Customers fit a sprocket or coupling to this shaft, which a gear wheel turns at 63 rpm in either direction. All positions are in mm from the free end.
- Customer's hub: bore 60, 18 mm keyway to DIN 6885, up to 140 long. The key is 11 high and 96 long, held by an M5 screw at 56.
- Lip seal for 60: 146 to 154.
- Ball bearing, bore 65: 168 to 191.
- Gear wheel, bore 55: 201 to 246, with a 16x10x40 key.
- Ball bearing, bore 50: 281 to 301, held by a DIN 471 ring. A loose spacer fills the gap to the wheel.
- Loads: 5 kN sideways at 72.5; 4.4 kN from the teeth at 223.5; thrust 1.2 kN at 80 radius, either way; torque 315 N m.
- 300 a year.

Hub, seal and bearings fix most diameters, so the question is whether plain steel will do. The worst section is the wheel's keyway: about 495 N m of bending on 14,200 mm³ gives 35 MPa. C45 bar, turned and with ground seats, is enough.

Diameters rise from 60 to 65 to a 74 mm collar, then fall to 55 and 50, so everything slides on from its own end. The collar is the only large shoulder: the front bearing stops on one side of it and the wheel on the other.

Each ground seat ends in a 2 mm relief, so the wheel can run right into the corner. The customer's keyway is 7 mm deep and open at the end. It stops at 136 mm, 10 mm before the seal, so the lip runs on an unbroken track. Both ends have centres for turning and grinding.

The model, in FreeCAD:

```python
"""Output shaft."""

import FreeCAD as App
import Part
from FreeCAD import Vector
from math import radians, tan

FIT, PRESS, EDGE = 0.01, 0.04, 0.5  # k5 seats, press fits, edge breaks
B6213_BORE, B6213_WIDTH = 65, 23
B6210_BORE, B6210_WIDTH = 50, 20
CLIP_GROOVE, CLIP_SLOT = 47, 2.15
INNER_X = -90
PLATE_X = 0
OUT_X = -281
OUT_D = 60
OUT_KEY_WIDTH, OUT_KEY_HEIGHT, OUT_KEY_DEPTH = 18, 11, 7
OUT_KEYWAY = 136
KEY_SCREW_Z = 56
CENTRE_D = 6
WHEEL_2_X = -80
WHEEL_2_WIDTH = 45
WHEEL_2_BORE = 55
WHEEL_KEY_WIDTH, WHEEL_KEY_HEIGHT, WHEEL_KEY_LENGTH, WHEEL_KEY_DEPTH = 16, 10, 40, 6
OUT_CLIP_X = PLATE_X + B6210_WIDTH

X, Z = Vector(1, 0, 0), Vector(0, 0, 1)

# (diameter, end) of each step, from the output end
steps = [
    (OUT_D + FIT, INNER_X - B6213_WIDTH - 1 - OUT_X),
    (B6213_BORE + FIT, INNER_X - OUT_X),
    (74, WHEEL_2_X - OUT_X),
    (WHEEL_2_BORE + PRESS, WHEEL_2_X + WHEEL_2_WIDTH - 0.5 - OUT_X),
    (B6210_BORE + FIT, OUT_CLIP_X + 7 - OUT_X),
]
length = steps[-1][1]

# Each ground seat ends in a relief at its shoulder.
grooves = [(CLIP_GROOVE, OUT_CLIP_X - OUT_X, CLIP_SLOT)]
for (a, z), (b, _) in zip(steps, steps[1:]):
    grooves.append((round(min(a, b)) - 0.5, z - 2 * (a < b), 2))


def shaft_profile(steps):
    """(r, z) along a shaft, with its outer edges broken."""
    points, start = [], 0
    for before, (d, end), after in zip([(0, 0), *steps], steps, [*steps[1:], (0, 0)]):
        r = d / 2
        lead, tail = [EDGE * (d - other > 3 * EDGE) for other, _ in (before, after)]
        points += dict.fromkeys([(r - lead, start), (r, start + lead), (r, end - tail), (r - tail, end)])
        start = end
    return points


def slot(x, z, length, width, height):
    """A round-ended keyway along z, with its floor at x."""
    r = width / 2
    low, high = z - length / 2 + r, z + length / 2 - r
    a, b = Vector(x, -r, low), Vector(x, -r, high)
    c, d = Vector(x, r, high), Vector(x, r, low)
    wire = Part.Wire([
        Part.makeLine(a, b),
        Part.Arc(b, Vector(x, 0, high + r), c).toShape(),
        Part.makeLine(c, d),
        Part.Arc(d, Vector(x, 0, low - r), a).toShape(),
    ])
    return Part.Face(wire).extrude(X * height)


profile = [(0, 0), *shaft_profile(steps), (0, length), (0, 0)]
outline = Part.makePolygon([Vector(r, 0, z) for r, z in profile])
shaft = Part.Face(outline).revolve(Vector(0, 0, 0), Z, 360)

for d, z, width in grooves:
    ring = Part.makeCylinder(d / 2 + 2, width, Vector(0, 0, z))
    shaft = shaft.cut(ring.cut(Part.makeCylinder(d / 2, width, Vector(0, 0, z))))

# DIN 332 centres, without their pilot holes
centre_depth = CENTRE_D / 2 / tan(radians(30))
shaft = shaft.cut(Part.makeCone(CENTRE_D / 2, 0, centre_depth))
shaft = shaft.cut(Part.makeCone(CENTRE_D / 2, 0, centre_depth, Vector(0, 0, length), -Z))

shaft = shaft.cut(slot(WHEEL_2_BORE / 2 - WHEEL_KEY_DEPTH, WHEEL_2_X + WHEEL_2_WIDTH / 2 - OUT_X,
                       WHEEL_KEY_LENGTH, WHEEL_KEY_WIDTH, WHEEL_KEY_HEIGHT))

# keyed shaft 60, DIN 6885
floor = OUT_D / 2 - OUT_KEY_DEPTH
keyway = Part.makeBox(OUT_KEY_HEIGHT, OUT_KEY_WIDTH, 2 * OUT_KEYWAY,
                      Vector(floor, -OUT_KEY_WIDTH / 2, -OUT_KEYWAY))
keyway = keyway.makeFillet(4.5, [e for e in keyway.Edges if e.BoundBox.XLength > 1])
shaft = shaft.cut(keyway)
shaft = shaft.cut(Part.makeCylinder(5 / 2, 10, Vector(floor - 10, 0, KEY_SCREW_Z), X))

result = shaft.removeSplitter()
Part.show(result)
```
